Two of these levers, side by side, take the push of an actuator and turn the shaft that raises a mower's deck. The shaft is 25 mm across, and the levers are welded to it. The actuator's 8 mm pin acts 112 mm from the shaft's centre.

The actuator pushes with 1,500 N, and holds up to 3,000 N at rest, shared by the two levers. The deck hangs on 200 mm arms on the same shaft. On level ground its weight turns the shaft against the push. When the deck meets a hump it must be free to rise 30 mm while the actuator, which can swing on its rear pin, keeps its length, also at the lowest cut, where the arms point 54 degrees down.

Expect wet grass and dust. Quantity: 1,200 a year.

The free rise calls for lost motion between pin and lever, so the pin runs in a slot. At the lowest cut, 30 mm of rise turns the arms from 54 to 41 degrees, about 13 degrees. On a 112 mm lever that is 112 x tan 13 = 26 mm; I make the slot 28 mm between its end centres and 8.3 mm wide. It is straight, so it also moves the pin 112 / cos 13 - 112 = 3 mm away from the shaft, and the actuator swings on its rear pin to follow. On level ground the deck's weight keeps one end of it on the pin, so lifting has no play there.

The lever is flat, 8 mm S235, laser-cut, and coated with the welded shaft. It has a 19 mm radius round a 25.3 mm bore, which slides over the shaft for welding, and 14 mm round the slot.

At rest each lever may hold 1,500 N. Just above the shaft, where it is at least 37 mm wide, that bends it with 1,500 x 93 = 140 N m, or 76 MPa.

The model, in CadQuery:

```python
"""Lift lever. The deck's weight holds the slot's end at y = 0, straight above the bore, against the actuator's pin."""

from math import acos, atan2, cos, hypot, pi, sin
import cadquery as cq

LEVER_L = 112
LEVER_FLOAT = 28  # slots in the levers let the deck ride 30 up over a hump
LIFT_SHAFT_D = 25
LINK_T = 8
FORK_HOLE = 8.3
FOOT_R = 19
HEAD_R = 14


def flank(x, side):
    """The ends of the tangent from the foot to the head's eye at x; side is 1 for left, -1 for right."""
    a = atan2(LEVER_L, x) + side * acos((FOOT_R - HEAD_R) / hypot(x, LEVER_L))
    return (FOOT_R * cos(a), FOOT_R * sin(a)), (x + HEAD_R * cos(a), LEVER_L + HEAD_R * sin(a))


left_foot, left_head = flank(0, 1)
right_foot, right_head = flank(LEVER_FLOAT, -1)

lever = (
    cq.Workplane("YZ")
    .moveTo(*left_foot)
    .threePointArc((0, -FOOT_R), right_foot)
    .lineTo(*right_head)
    .threePointArc((LEVER_FLOAT + HEAD_R * cos(pi / 4), LEVER_L + HEAD_R * sin(pi / 4)), (LEVER_FLOAT, LEVER_L + HEAD_R))
    .lineTo(0, LEVER_L + HEAD_R)
    .threePointArc((-HEAD_R * cos(pi / 4), LEVER_L + HEAD_R * sin(pi / 4)), left_head)
    .close()
    .moveTo(LEVER_FLOAT / 2, LEVER_L)
    .slot2D(LEVER_FLOAT + FORK_HOLE, FORK_HOLE)
    .moveTo(0, 0)
    .circle(LIFT_SHAFT_D / 2 + 0.15)
    .extrude(LINK_T / 2, both=True)
)

result = lever
```
